Ten a year: the small gear between a steering gearmotor and the toothed sector that turns a robot's front wheels.

The motor hangs with its hollow shaft upright. Take the lower end of that shaft as zero, down positive. The bore is 15 mm with a 5 mm keyway, 50 mm deep, and its outside is 25 mm. The key's middle should sit 32 mm up the bore. An M5 set screw sits in the shaft's wall, 5 mm up and opposite the key.

The sector is steel, 6.35 mm thick, with its middle at 10.1 mm. It has module 2.5, 20° pressure angle and 72 teeth, and its pivot is 112.5 mm from the motor's axis. It can stray a few millimetres in height, as it is welded.

The motor gives 10 N m, and 20 N m when the wheels hit their stops. The gear swings back and forth over part of a turn, slowly, open to dust. Nothing supports it from below.

The centre distance sets the teeth: 2 × 112.5 / 2.5 − 72 = 18. That is just enough to avoid undercut at 20°.

Gear and shank are one piece of C45. A separate gear would need its own key and screw in the 10 mm under the motor. It is turned, then the keyway is milled and the teeth are hobbed.

The toothed part is 50 mm across and 15 mm wide, so it overlaps the sector by 4.3 mm on each side and absorbs its stray height. A collar of 22 mm, 2.6 mm long, bears on the hollow shaft's end and sets the depth. The shank is 14.98 mm, 46 mm long, with a keyway for a 20 mm key. The motor's set screw bears on the plain side of the shank and keeps the gear from dropping out.

At 20 N m the teeth push with 20 / 0.0225 = 890 N. Over the sector's 6.35 mm that is about 181 MPa at the tooth root. The load hangs only 10 mm below the motor, which bends the shank by some 29 MPa.

The part in CadQuery (millimetres):

```python
"""Steering pinion. z runs up from the lower face of its teeth, which lies 17.6 below the end of the motor's hollow shaft."""

import math
import cadquery as cq

TUBE = 20
PLATE = 4.76
THICK = 6.35
SLIP = 0.02
LEAD_IN = 0.8
TOP = 400
UNDER = TOP - TUBE
SHAFT_D = 15
STEER_BOSS_Z = 318
MODULE = 2.5
BACKLASH = 0.2
PINION_TEETH = 18
PINION_W = 15
FLANGE = 3  # of the bronze bush over the sector, in which the sector's pivot turns
BOSS_FLOAT, CLIP_GAP = 0.8, 0.1  # end float of the sector's pivot, and the share of it at the pivot's upper end; the rest lies over the sector
SECTOR_Z = STEER_BOSS_Z - FLANGE - (BOSS_FLOAT - CLIP_GAP) - THICK
GEARMOTOR_H = 54


def polar(radius, angle):
    return radius * math.cos(math.radians(angle)), radius * math.sin(math.radians(angle))


def turned(steps, edge=LEAD_IN):
    """A turned piece along +z from steps of (diameter, length), chamfered at both ends."""
    points, z = [], 0
    for d, length in steps:
        points += [(d / 2, z), (d / 2, z + length)]
        z += length
    first, last = steps[0][0] / 2, steps[-1][0] / 2
    return (
        cq.Workplane("XZ")
        .polyline([(0, 0), (first - edge, 0), (first, edge), *points[1:-1], (last, z - edge), (last - edge, z), (0, z)])
        .close()
        .revolve(360, (0, 0, 0), (0, 1, 0))
    )


KEYS = {15: (5, 20, 3)}  # DIN 6885 by shaft: width, length, depth in the shaft


def keyway(d, z):
    """The room for a key on a shaft along z: it opens toward +x."""
    width, length, depth = KEYS[d]
    place = cq.Plane(origin=(d / 2 - depth, 0, z), xDir=(0, 0, 1), normal=(1, 0, 0))
    return cq.Workplane(place).slot2D(length + 0.2, width).extrude(depth + 1)


def tooth_gap(teeth, width):
    """The gap between two teeth of an involute spur gear, toward +x."""
    pitch = MODULE * teeth / 2
    base, root, tip = pitch * math.cos(math.radians(20)), pitch - 1.25 * MODULE, pitch + MODULE
    roll = lambda r: math.sqrt(max(r * r - base * base, 0)) / base
    half_gap = lambda r: math.degrees((math.pi * MODULE + BACKLASH) / (4 * pitch) + roll(r) - math.atan(roll(r)) - roll(pitch) + math.radians(20))
    low = max(base, root + 0.25 * MODULE)
    radii = (low, (low + tip) / 2, tip)
    right, left = ([polar(r, way * half_gap(r)) for r in radii] for way in (-1, 1))
    return (
        cq.Workplane("XY")
        .moveTo(tip + 2, 0)
        .lineTo(*left[2])
        .threePointArc(left[1], left[0])
        .lineTo(*polar(root + 0.2 * MODULE, 0.97 * half_gap(low)))
        .lineTo(*polar(root, 0.5 * half_gap(low)))
        .lineTo(root, 0)
        .lineTo(*polar(root, -0.5 * half_gap(low)))
        .lineTo(*polar(root + 0.2 * MODULE, -0.97 * half_gap(low)))
        .lineTo(*right[0])
        .threePointArc(right[1], right[2])
        .close()
        .extrude(width)
    )


GEARMOTOR_KEY = 22
PINION_Z = SECTOR_Z + THICK / 2 - PINION_W / 2
PINION = [(MODULE * (PINION_TEETH + 2), PINION_W), (22, UNDER - PLATE - GEARMOTOR_H - PINION_Z - PINION_W), (SHAFT_D - SLIP, GEARMOTOR_H - 8)]
PINION_KEY = UNDER - PLATE - GEARMOTOR_KEY - PINION_Z

pinion = turned(PINION).cut(keyway(SHAFT_D, PINION_KEY))
gap = tooth_gap(PINION_TEETH, PINION_W)
for i in range(PINION_TEETH):
    pinion = pinion.cut(gap.rotate((0, 0, 0), (0, 0, 1), i * 360 / PINION_TEETH))

result = pinion
```
